White lamps round a camera's lens would dazzle on shiny parts, so something in front must spread their light. It lies in a recess 2 mm deep, a superellipse of exponent 3, 48.3 × 59.6 mm, centred 0.35 mm toward the arm from the lens axis. From that axis, with x away from the arm, the recess loses its two corners where x is below −11.9 and y beyond ±15.7 mm, each cut's inner corner rounded to a radius of 8.1 mm. Its floor is open 39 mm across round the lens axis, for the lamps' light. A lens ring 24 mm across passes through at the centre, and a dark window 7 mm across at (11.5, −24). Screw heads 4.2 mm wide stand in the recess at (17.5, ±19.6) and (−20.3, ±13), and must stay within reach. Workshop dirt is wiped off it; the customer builds 600 cameras a year.

Opal acrylic scatters light through its whole thickness, wipes clean, and can be laser cut from sheet with clean edges. A mould would add cost without adding shape, since the part is flat.

The sheet is 2 mm thick, which makes it flush with the recess. Its outline is 0.3 mm smaller all round, room for glue and for the sheet to grow when warm.

The centre hole is 24.1 mm and the small one 7.1 mm, each 0.1 mm over the part bonded into it. At the four screws, round cuts of 7.8 mm are shifted outward so that they open into the edge. They clear the heads by at least 0.2 mm and avoid thin slivers of acrylic outside the screws.

With the dark window at (11.5, −24), the sheet beside it would be too thin to laser cut: only 0.3 mm of acrylic would be left between the window's hole and the nearest screw's cut, and 0.4 mm between the hole and the sheet's edge. The hole is therefore at (9, −23), still over the recess's closed floor, which leaves 2.4 mm and 2.2 mm. The window's designer is asked to move the window there too, 2.7 mm from its place in the brief. It is bonded only into this sheet, so no other part changes.

CAD program (build123d, mm):

```python
"""Camera face: z = 0 is its outer side, and z points into the camera. The sizes of the arm's brakes, boards and joints serve only to find the camera's length."""

import math
from types import SimpleNamespace as Sizes
from build123d import *

PLATE = 1.5  # the pressure plate
RESILIENT = 1  # the resilient plate, a wave spring, as clamped
FACING = 0.5  # the friction washer on each face of the brake disc
DISC_DEPTH = RESILIENT + FACING  # from the shelf down to the disc
SLIDE_AT, SLIDE_LIFT = 2, 2  # the sliding plate with the brake released, and how far the springs lift it
CATCH_GAP = 0.5
ARM_GAP, LUG_GAP = 1.5, 0.3  # of the lever's arms: to the guide pins' heads as these orbit, and to the pivot's lugs
LEVER_T = 1
GUIDE_HEAD = 1.2
CARRIER_T, BOARD_T = 2, 1.6
MOTOR_HEAD_PLUG = 232  # degrees
STRANDS = {"power": (140, 12), "bus": (220, -13), "camera": (-8, None), "wrist": (290, 12)}
SOLENOID = Sizes(r=6, thread=6, pitch=0.5, neck=4, stands=1, rod=1.25, tail=4, hexagon=(10, 2.5))
SHORT_STROKE = Sizes(name="Solenoid", length=11.5, reach=8, stroke=0.6, grams=(8, 2), rating="15 N held at 1.2 W, 14 N at 0.4 mm on a 12 W pulse")
LONG_STROKE = Sizes(name="Long solenoid", length=18, reach=9, stroke=4, grams=(11, 3), rating="conical pole, 4 N held at 1.2 W, 1.2 N at 4 mm on a 12 W pulse")
HEAVY = Sizes(name="Heavy", strands=("power", "bus", "wrist"), shaft=17, bore=14.25, clip=(16.15, 1.5), tube=13, tube_wall=2, columns=47, board=51, board_hole=16, flat=38, spacers=(8, 12), lead=(37.5, 2.2), mouth=19,
              t=3, disc_t=2, tab=2.5, pin=4, spring=(6, 8), plate=35, plate_screws=[(36.5, a) for a in (0, 115, 245)], dowels=(39.5, 26), tube_bearing=("6705", 16), bundle=3.8, core=2.7, plug=7,
              ratchet=(2, 1, 1, 540), bridge=8.5, pivot=32, coil=LONG_STROKE, motor_plug=(21, 18), margin=4.5)
LIGHT = Sizes(name="Light", strands=("power", "bus"), shaft=11, bore=9, clip=(10.5, 1.2), tube=8, tube_wall=1.5, columns=34, board=38, board_hole=11, flat=27, spacers=(6, 6), lead=(29.2, 1.3), mouth=14.5,
              t=2, disc_t=1.5, tab=1.5, pin=3, spring=(6, 6.4), plate=27, plate_screws=[], dowels=(28.6, 22), tube_bearing=("6702", 10.5), bundle=3.3, core=1.6, plug=7.7,
              ratchet=(1.5, 0.5, 0.6, 215), bridge=7.5, pivot=-29.5, coil=SHORT_STROKE, motor_plug=(12, 9), margin=2.3)
for k in (HEAVY, LIGHT):
    k.catch, k.guides, k.disc = k.shaft + 6, k.shaft + 6.5, k.shaft + 14.5
    k.head_r = k.pin / 2 + 1  # of a guide pin
    k.arms = k.guides + k.head_r + ARM_GAP
    k.lugs = k.arms - LUG_GAP - PLATE  # they stand between the arms
    k.solenoid, k.ring = k.shaft + 12, k.shaft + 5
    k.ledge = DISC_DEPTH + k.disc_t + FACING  # depth of the brake's seat
    k.journal = k.tube - 0.5  # both ends of the centre tube
    k.nose = SLIDE_AT + k.t  # where the lever bears on the sliding plate
    k.pivot_at, k.lever_top = k.nose + 3, k.nose + k.bridge
    k.ratchet_at = k.nose + SLIDE_LIFT + GUIDE_HEAD + CATCH_GAP
    k.ratchet_t, k.lining, k.cone, k.clamp = k.ratchet
    k.clip_at = k.ratchet_at + k.ratchet_t + k.lining + k.cone
    k.carrier_at = k.lever_top + k.coil.reach - SOLENOID.stands - CARRIER_T
    k.spring_d = k.pin + 1.3
    k.axle = 2 * (k.arms + LEVER_T) + 1
    k.control_at = k.carrier_at + CARRIER_T + k.spacers[0]
    k.power_at = k.control_at + BOARD_T + k.spacers[1]
    k.comb_at = round(k.control_at + 0.5)  # top of the cable comb's post, which stands on the columns' circle toward the branch
    # Mouths of the power board's sockets: (x, y, the way they face).
    k.sockets = {f"{strand} tube": (k.mouth * math.cos(math.radians(a)), k.mouth * math.sin(math.radians(a)), a - 180) for strand, (a, _) in STRANDS.items() if strand in k.strands}
    k.sockets |= {f"{strand} window": (k.flat - 4, STRANDS[strand][1], 0) for strand in ("power", "bus")}
    k.micro_fits = ["wrist tube"] if k is HEAVY else ["power tube", "power window"]
    # The same for the control board.
    k.plugs = {"motor head": ((k.board - 6) * math.cos(math.radians(MOTOR_HEAD_PLUG)), (k.board - 6) * math.sin(math.radians(MOTOR_HEAD_PLUG)), MOTOR_HEAD_PLUG),
               "output head": (k.flat - 4 - 3 * (k is HEAVY), 8, 0), "solenoid": (-k.solenoid, 12, -90), "thermistor": (0, k.lead[0] - 10 - (k is HEAVY), 90)}
LARGE = Sizes(
    name="Large", r=75, waist=75.8, waist_z=-18, out=100.2, rim=10.4, band=9.6, band_t=2, branch=80.8, top=97.1,
    blend=(4.5, 13, 2.5), low_seam=(19.5, 58, 78), high_seam=(42.6, 68, 82.5), cap_edge=8, dish_r=57, notch=9.5,
    cap_screws=[(64.5, a) for a in (40, 140, 220, 320)],
    # Inside: a size 32 strain wave gear and a 115 mm frameless motor
    kit=HEAVY, wall=4.5, backing=3, cap_wall=3, posts=(70,), pilot=57, link_bolts=66, link_screw=("ISO4762", 6, 12, 8), link_seal=73, radial_screw=(4, 12), radials=16, drive_pin=(6, 14, 61.5), brake_force=240, pair=("power", HEAVY),
    hub=68, hub_top=20, hub_screw=(5, 20), gear=32, ratio=120, gear_r=71, gear_bolts=66, gear_screw=(5, 50), gear_long=44,
    spline=(41, 55, 9), spline_bolts=50, wave=(18, 22.5, 13), bearing=("6809", 29), cover_t=5, stator=57.5, stator_long=38, rotor=(26, 35), web=8, sleeve=69, shrink=0.03, swell=0.025)
MEDIUM = Sizes(
    name="Medium", r=58.7, waist=59.6, waist_z=-12, out=81.5, rim=10, band=7.5, band_t=1.5, branch=68, top=78,
    blend=(4.5, 10, 2.5), low_seam=(3, 37, 63.5), high_seam=(19.5, 48, 67), cap_edge=7, dish_r=44, notch=8.5,
    cap_screws=[(50.5, a) for a in (40, 140, 220, 320)],
    # Inside: a size 25 gear and an 85 mm motor
    kit=HEAVY, wall=4, backing=4.5, cap_wall=2.6, posts=(55,), pilot=45, link_bolts=51.5, link_screw=("ISO4762", 4, 12, 7), link_seal=57, radial_screw=(3, 10), radials=16, drive_pin=(5, 12, 47.5), brake_force=145, pair=("wrist", LIGHT),
    hub=52.5, hub_top=18, hub_screw=(4, 20), gear=25, ratio=100, gear_r=55, gear_bolts=51, gear_screw=(4, 40), gear_long=37,
    spline=(32, 42.5, 8), spline_bolts=38.5, wave=(14.5, 17.5, 10), bearing=("6807", 23.5), cover_t=4, stator=42.5, stator_long=28, rotor=(21, 26.5), web=6, sleeve=54.5, shrink=0.025, swell=0.02)
SMALL = Sizes(
    name="Small", r=42.5, waist=44.5, waist_z=12, out=54.5, rim=4, band=6.3, band_t=1.2, branch=51.5, top=59.3,
    blend=(1.4, 8, 3), low_seam=(7, 33.5, 46), high_seam=(17, 38, 48.5), cap_edge=6.5, dish_r=32, notch=7.5,
    cap_screws=[(LIGHT.columns, 0), (37.5, 120), (37.5, 255)],
    # Inside: a size 17 gear and a 60 mm motor
    kit=LIGHT, wall=3, backing=0, cap_wall=2.4, posts=(LIGHT.comb_at, 12), pilot=31.5, link_bolts=37, link_screw=("ISO7380", 3, 8, 6), link_seal=40.5, radial_screw=(2.5, 8), radials=8, drive_pin=(3, 8, 33.5), brake_force=72, pair=("power", LIGHT),
    hub=37.5, hub_top=10.5, hub_screw=(3, 16), gear=17, ratio=100, gear_r=40, gear_bolts=37, gear_screw=(3, 30), gear_long=28.5,
    spline=(22, 30, 6.5), spline_bolts=27, wave=(9.5, 12.5, 7), bearing=("6805", 18.5), cover_t=3, stator=30, stator_long=19.5, rotor=(15, 18.5), web=5, sleeve=38, shrink=0.02, swell=0.015)
for j in (LARGE, MEDIUM, SMALL):
    j.foot = j.rim + j.band - j.out  # the housing's open end
    j.gear_at = j.hub_top - j.out
    j.shoulder = j.gear_at + j.gear_long + j.cover_t  # the gear is screwed against it
    j.stator_at = j.shoulder + 0.5
    j.shelf = j.stator_at + j.stator_long + 0.5 + j.web
    j.shelf_r = max(r for r, _ in j.cap_screws) + 3
    j.turns = round(j.stator_long / 4.5)  # the winding's overhang at each end
    j.post = sum(j.posts)
    j.cross_pin_at = j.stator_at + j.turns + 2.5
    j.collar = j.rim + j.band - 0.3
    j.radial_at = (j.rim + j.collar) / 2
    j.lap = j.hub_top + j.spline[2] - j.gear_screw[0] - 0.5  # the collar goes on inside the housing, up to the gear's screw heads
    j.hub_bottom = j.hub_top - (14 if j is SMALL else 20)
END_BODY = 43.9
LENS_REACH = 165.5
CAMERA_SEAM = LENS_REACH - SMALL.out - END_BODY
BEZEL = 7
FACE_T = 2
CAMERA_ROWS = [(0, 26, 25.3, 31.3), (BEZEL, 26.4, 26, 31.7), (37, 27.9, 28.4, 33.1), (CAMERA_SEAM, 29, 29.7, 34)]
CAMERA_FULLNESS = 3
CAMERA_WALL = 2
GROOVE = Sizes(x=-14, y=17.8, corner=6, end=61, screw=(-19.5, 22.5))
FACE_SCREWS = [(x, s * y) for x, y in ((17.5, 19.6), (-20.3, 13)) for s in (1, -1)]
HOOD = 12
SPOT = (9, -23, 3.5)  # the dark window: its hole stays over 2 mm from the nearest screw's cut and from the sheet's edge


def on_circle(r, angle, z=0):
    return (r * math.cos(math.radians(angle)), r * math.sin(math.radians(angle)), z)


def camera_ring(row, inset=0):
    """One section of the camera: a full oval round the lens axis."""
    z, near, far, half = row
    points = []
    for x, y, _ in (on_circle(1, 180 + 11.25 * k) for k in range(32)):
        k = (abs(x) ** CAMERA_FULLNESS + abs(y) ** CAMERA_FULLNESS) ** (-1 / CAMERA_FULLNESS)
        points.append(((far - near) / 2 + ((far + near) / 2 - inset) * k * x, (half - inset) * k * y, z))
    return Wire([Edge.make_spline(points, periodic=True, parameters=list(range(33)))])


def camera_loft(rows, inset=0):
    return Solid.make_loft([camera_ring(row, inset) for row in rows])


UP = (0, 0, 1)


def grooves(z0, z1, grown=0):
    """The two corner grooves that let a key reach the camera's screws; they open a little toward the face."""
    out = []
    for side in (1, -1):
        with BuildPart() as groove:
            for z in (z0, z1):
                more = grown + 0.01 * (GROOVE.end - z)
                with BuildSketch(Plane.XY.offset(z)):
                    with Locations((GROOVE.x - 15, side * (GROOVE.y + 15))):
                        RectangleRounded(30 + 2 * more, 30 + 2 * more, GROOVE.corner + more)
            loft(ruled=True)
        out.append(groove.part)
    return out


def camera_room(front, back, wall=CAMERA_WALL):
    slab = Solid.make_box(200, 200, back - front, Plane((-100, -100, front)))
    return (camera_loft(CAMERA_ROWS, wall) & slab).cut(*grooves(-1, CAMERA_SEAM + 1, wall))


def face_sketch():
    """The opal plate that spreads the camera's light."""
    with BuildSketch() as face:
        add(camera_room(-1, 1, 1.8).faces().sort_by(Axis.Z)[0])
        with Locations(*[(x + 0.06 * x, y + 0.06 * y) for x, y in FACE_SCREWS]):
            Circle(3.9, mode=Mode.SUBTRACT)
        Circle(HOOD + 0.05, mode=Mode.SUBTRACT)
        with Locations(SPOT[:2]):
            Circle(SPOT[2] + 0.05, mode=Mode.SUBTRACT)
    return face.sketch


with BuildPart() as face:
    extrude(face_sketch(), amount=FACE_T, dir=UP)

result = face.part
```
